A removable 120 g antenna plugs into this socket on a drone's roof, and its direction must come back the same every time. The datum is the roof under the socket's centre, x forward. The antenna's tenon is 18 mm long, 12 wide and 20 deep, its front corners cut at 45 degrees to leave a 5 mm flat; its shoulder rests 27 mm above the roof, and it holds an M3 thread along x, 11 mm above the roof, that can be reached only from the front. The 5.4 mm roof has 3.6 mm holes at (±12, ±7) for M3 screws from below, a 3.4 mm hole at (0, 8.5) and a slot 3.4 wide and 4.2 long, along y, at (0, −8.5). It is used outdoors, 150 a year.

A tenon needs play to go in and none once it is home. The socket gives it 0.2 mm at each side and 0.4 at each end, but its front flanks match the tenon's 45 degree corners exactly. One M3 screw from the front draws the tenon into this vee. At 0.25 N m it pulls with about 0.25 / (0.2 x 0.003) = 420 N, far above anything a 120 g antenna asks.

The block is 32 x 22 x 27 mm in PETG, printed top down so that the pegs point up. Side walls are 4.8 mm. The front wall is 6.6 mm, of which 3.1 remain under the sunk screw head.

Four brass inserts in the base take the roof screws. Two 3 mm pegs locate it, but their play still lets it turn 1.35 degrees either way, so it is aligned before the screws are tightened.

CAD program (OpenSCAD, mm):

```openscad
// Pedestal. One screw, from the front, draws the antenna's tenon into the vee of its socket; it is tightened to 0.25 N m.

$fn = 96;

eps = 0.01;
SIDES = [1, -1];
CLEAR_3 = 3.2;
INSERT_HOLE = 6;
LEAD_IN = 0.4;
PEDESTAL = [32, 22, 27];
PEDESTAL_CORNER = 2.5;
PEDESTAL_SCREWS = [for (x = SIDES, y = SIDES) [x * 12, y * 7]];
PEDESTAL_PEGS = [[0, 8.5], [0, -8.5]];
PEG = [3, 2];
PEG_CHAMFER = 0.3;
TENON = [18, 12, 20];
TENON_PLAY = 0.2;
TENON_VEE = 3.5;
CROSS_Z = 11;
CROSS_SINK = 3.5;

length = PEDESTAL[0];
width = PEDESTAL[1];
high = PEDESTAL[2];

// A closed outline from its left half.
function both_sides(half) = concat(
    half,
    [for (i = [len(half) - 1 : -1 : 0]) [half[i][0], -half[i][1]]]
);

// The tenon's nose is a vee, which has no play in its socket.
module tenon_section(play = 0) {
    x = TENON[0] / 2 + 2 * play;
    y = TENON[1] / 2 + play;
    flank = (TENON[0] + TENON[1]) / 2 - TENON_VEE;
    polygon(both_sides([[x, flank - x], [flank - y, y], [-x, y]]));
}

module pedestal_section() {
    x = length / 2;
    y = width / 2;
    c = PEDESTAL_CORNER;
    polygon(both_sides([[x, y - c], [x - c, y], [c - x, y], [-x, y - c]]));
}

module body() {
    hull() {
        linear_extrude(high - LEAD_IN) pedestal_section();
        linear_extrude(high) offset(delta = -LEAD_IN) pedestal_section();
    }
}

module socket() {
    depth = TENON[2] + 2 * TENON_PLAY;
    translate([0, 0, high - depth])
        linear_extrude(depth + eps) tenon_section(TENON_PLAY);
    // lead-in at the mouth
    hull() {
        translate([0, 0, high - LEAD_IN])
            linear_extrude(eps) tenon_section(TENON_PLAY);
        translate([0, 0, high + eps])
            linear_extrude(eps)
                offset(delta = LEAD_IN + eps) tenon_section(TENON_PLAY);
    }
}

module cross_screw() {
    translate([length / 2, 0, CROSS_Z]) rotate([0, -90, 0]) {
        translate([0, 0, -eps]) cylinder(h = length + 2 * eps, d = CLEAR_3);
        translate([0, 0, -eps]) cylinder(h = CROSS_SINK + eps, r = 3);
    }
}

module peg() {
    r = PEG[0] / 2;
    rotate_extrude()
        polygon([
            [0, -PEG[1]],
            [r - PEG_CHAMFER, -PEG[1]],
            [r, PEG_CHAMFER - PEG[1]],
            [r, eps],
            [0, eps]
        ]);
}

union() {
    difference() {
        body();
        socket();
        cross_screw();
        for (p = PEDESTAL_SCREWS)
            translate([p[0], p[1], -eps]) cylinder(h = INSERT_HOLE + eps, d = 4);
    }
    for (p = PEDESTAL_PEGS)
        translate(p) peg();
}
```
